The robot's body frame stands on this plate, and the plate lies flat on the base's 6.35 mm deck. Positions (x, y) from the robot's axis, y backward.

- To the deck: six M6 on a 300 mm circle, the first 30° from the front. Two 6 mm dowels stand up from the deck at (0, -150) and (140, 45).
- Four uprights, 20 x 20 mm slotted profile, at (±110, ±95), with an M5 thread in each end and 6 mm slots. They must not twist.
- Compressor, 4.2 kg, on four rubber mounts with M6 threads: (±62, 48) and (±62, -68).
- Cables rise at (-137, 52) through a grommet 45 mm across that stands 2 mm above the deck.

The deck has room for screw heads under the uprights and the mounts. The frame carries 20 kg and its own equipment. The plate is lowered onto the deck through a round opening of 170 mm radius. 200 a year.

Since the deck supports it everywhere, this plate does not bend; it only has to hold positions. 3.04 mm 5052 aluminium is enough, laser-cut in one pass.

It is a disc of 165 mm radius, 5 mm inside the opening. The uprights' outer corners reach 159.5 mm, so they stand fully on it.

Holes for the deck's dowels are 6.2 mm, an easy slip fit when the loaded frame is lowered; six 6.6 mm holes take the bolts.

One screw would let an upright turn. Beside each screw hole, 9.2 mm toward the middle, I ream a 5.98 mm hole for a pressed 6 mm dowel. It stands in the profile's slot and fixes its angle.

The cable way is a notch open to the edge, 50 mm wide, so it clears the grommet. Being open, it takes the cables in from the side, so they need no threading through this plate. Higher up they still pass through a closed 40 mm hole in the frame's middle plate: before the frame comes off, they must be unplugged above that hole and drawn down through it.

CAD program (CadQuery, mm):

```python
"""Floor plate."""

import math
import cadquery as cq

SHEET = 3.04
CLEAR = {3: 3.4, 4: 4.5, 5: 5.5, 6: 6.6}  # ISO 273 medium
BODY_BOLT_R = 150  # six M6 on a 300 circle
BODY_DOWELS, DOWEL_HOLE = [(0, -150), (140, 45)], 5.98
RISER = (-137, 52)
WAY_D = 40
FLOOR_R = 165
UPRIGHT = (110, 95)
UPRIGHT_DOWEL = 9.2
COMPRESSOR_Y = -10
BUFFER_AT = (62, 58)


def sin(degrees):
    return math.sin(math.radians(degrees))


def cos(degrees):
    return math.cos(math.radians(degrees))


def around(r, angle):
    """A place in plan, at an angle from the front toward +x."""
    return r * sin(angle), -r * cos(angle)


def pair(x, y):
    return [(x, y), (-x, y)]


def four(x, y):
    return pair(x, y) + pair(x, -y)


def shifted(points, dx, dy):
    return [(x + dx, y + dy) for x, y in points]


BODY_BOLTS = [around(BODY_BOLT_R, a) for a in range(30, 360, 60)]
BUFFERS = shifted(four(*BUFFER_AT), 0, COMPRESSOR_Y)
UPRIGHT_DOWELS = four(UPRIGHT[0] - UPRIGHT_DOWEL, UPRIGHT[1])

riser_slot = (
    cq.Workplane("XY")
    .center(RISER[0] - WAY_D / 2, RISER[1])
    .slot2D(2 * WAY_D + 10, WAY_D + 10)
    .extrude(SHEET)
)

plate = (
    cq.Workplane("XY")
    .circle(FLOOR_R)
    .extrude(SHEET)
    .faces(">Z")
    .workplane(origin=(0, 0, SHEET))
    .pushPoints(BODY_BOLTS + BUFFERS)
    .hole(CLEAR[6])
    .pushPoints(BODY_DOWELS)
    .hole(6.2)
    .pushPoints(four(*UPRIGHT))
    .hole(CLEAR[5])
    .pushPoints(UPRIGHT_DOWELS)
    .hole(DOWEL_HOLE)
    .cut(riser_slot)
)

result = plate
```
